We need the ring that holds a mister's pump head onto its glass bottle. Measure from the cap's mouth, z up. The cap's skirt is 35.0 mm inside at z 0 and 34.7 mm at z 10, where the roof is. Six keys hang 1.5 mm from the roof; each is 2 mm wide and reaches in to a 32.5 mm circle. The bottle has a GPI 33-400 finish: 31.8 mm over the thread, 29.4 mm at its root, 4.23 mm pitch, with its rim at z 8.8. A 32.3 mm gasket lies between rim and roof and pushes back with roughly 100 N. The user unscrews the head at every filling, with wet hands. The cap is ABS-based and can be cemented. We have no unscrewing moulds. Make 200,000 a year.

Without an unscrewing mould, the thread has to draw straight. I make it a single turn, less 2°, in a ring that is open at both ends. Core and cavity then meet on a helix along the thread's crest. The bore is narrowest on a level circle at z 3.1, halfway up that helix, and widens both ways from there. Near the thread's two ends this leaves an undercut of 0.02 mm a side, a strain of 0.1%, which ABS springs over.

The ends of a full turn would lie exactly one above the other, so between them core and cavity would slide on an upright face with no draft, and gall. The 2° set the ends 0.53 mm apart at the crest, over a height of 4.21 mm, which slopes that face by 7°.

The piece is moulded in ABS, which cements to the skirt. Its outside follows the skirt's taper with 0.1 mm of play on diameter. The bore is 32.5 mm at its narrowest, which leaves a wall of 0.9 to 1.2 mm and clears the gasket.

The thread's crest is at 30.1 mm. It overlaps the bottle's thread by 0.85 mm a side and clears the root by 0.35 mm. Six slots, 2.2 mm wide and 1.7 mm deep, fit over the keys, so the torque of opening doesn't rest on cement alone.

CAD program (CadQuery, mm):

```python
"""Thread liner."""

from math import radians, tan
import cadquery as cq

DRAFT_ANGLE = 0.6
DRAFT, STEEPER = tan(radians(DRAFT_ANGLE)), 1.5  # the wide walls of cap and liner take that multiple of the draft
PLAY = 0.1  # on diameter, in cemented seats
GAP = 0.2  # between mouldings that pass each other
NECK_T = 31.8
NECK_S = 1.15
NECK_PITCH, NECK_BEAD, NECK_CREST, NECK_TURNS, NECK_FLANK = 25.4 / 6, 2.4, 1, 1.2, 30  # its thread of 6 to the inch
CAP_Z = 76.5
ROOF_Z, SKIRT_BORE, KEYS, KEY_W, KEY_H = 10, 35, 6, 2, 1.5
LINER_BORE, LINER_THREAD_D, LINER_CREST, LINER_THREAD_Z = 32.5, 30.1, 0.4, 1  # to GPI 33-400
LINER_SHORT = 2  # degrees short of a full turn, to slope the face on which core and cavity meet between the thread's ends
GASKET_T = 1.5
GASKET_SQUEEZE = 0.3
RIM_Z = CAP_Z + ROOF_Z - GASKET_T + GASKET_SQUEEZE
NECK_THREAD_Z = RIM_Z - NECK_S - NECK_BEAD / 2 - NECK_TURNS * NECK_PITCH
LINER_LAG = (NECK_CREST + LINER_CREST + (NECK_T - LINER_THREAD_D) * tan(radians(NECK_FLANK))) / 2 + 0.02
LINER_TURN = 360 * (CAP_Z + LINER_THREAD_Z + LINER_LAG - NECK_THREAD_Z) / NECK_PITCH
LINER_FORM = (NECK_PITCH, LINER_CREST, NECK_FLANK)


def section(*points):
    """A closed outline in the XZ plane."""
    return cq.Workplane("XZ").polyline(points).close()


def revolved(*points):
    """Revolves (radius, height) points, closed to the axis at both ends, about Z."""
    return section(*points, (0, points[-1][1]), (0, points[0][1])).revolve(360, (0, 0, 0), (0, 1, 0))


def wall(d, start, end, way=-1):
    """The two ends of a drafted round wall, d across at start, that narrows (-1) or widens (1) toward end."""
    return [(d / 2, start), (d / 2 + way * DRAFT * abs(end - start), end)]


def thread(root_d, crest_d, form, z, turns):
    """A right-hand thread rib, outside or inside, from height z; it is sunk into its wall, and its crest has draft."""
    pitch, crest, flank = form
    root, tip = root_d / 2 + (0.05 if root_d > crest_d else -0.05), crest_d / 2
    foot = crest / 2 + tan(radians(flank)) * abs(tip - root)
    helix = cq.Wire.makeHelix(pitch, pitch * turns, root, center=cq.Vector(0, 0, z))
    profile = section((root, z - foot), (tip + 0.01, z - crest / 2), (tip - 0.01, z + crest / 2), (root, z + foot))
    return profile.sweep(cq.Workplane(obj=helix), isFrenet=True)


# The cap's thread is just under one turn in an open ring, which draws straight, for want of an unscrewing mould
waist = LINER_THREAD_Z + NECK_PITCH / 2
bore = revolved(*wall(LINER_BORE, waist, ROOF_Z, STEEPER)[::-1], wall(LINER_BORE, waist, 0, STEEPER)[1])
rib = thread(LINER_BORE, LINER_THREAD_D, LINER_FORM, LINER_THREAD_Z, 1 - LINER_SHORT / 360).rotate((0, 0, 0), (0, 0, 1), LINER_TURN)
keyways = (
    cq.Workplane("XY", origin=(0, 0, ROOF_Z - KEY_H - GAP))
    .polarArray(LINER_BORE / 2, 0, 360, KEYS)
    .rect(2 * KEY_W, KEY_W + GAP)
    .extrude(2 * KEY_H)
)
liner = revolved(*wall(SKIRT_BORE - PLAY, 0, ROOF_Z, -STEEPER)).cut(bore).union(rib).cut(keyways)

result = liner
```
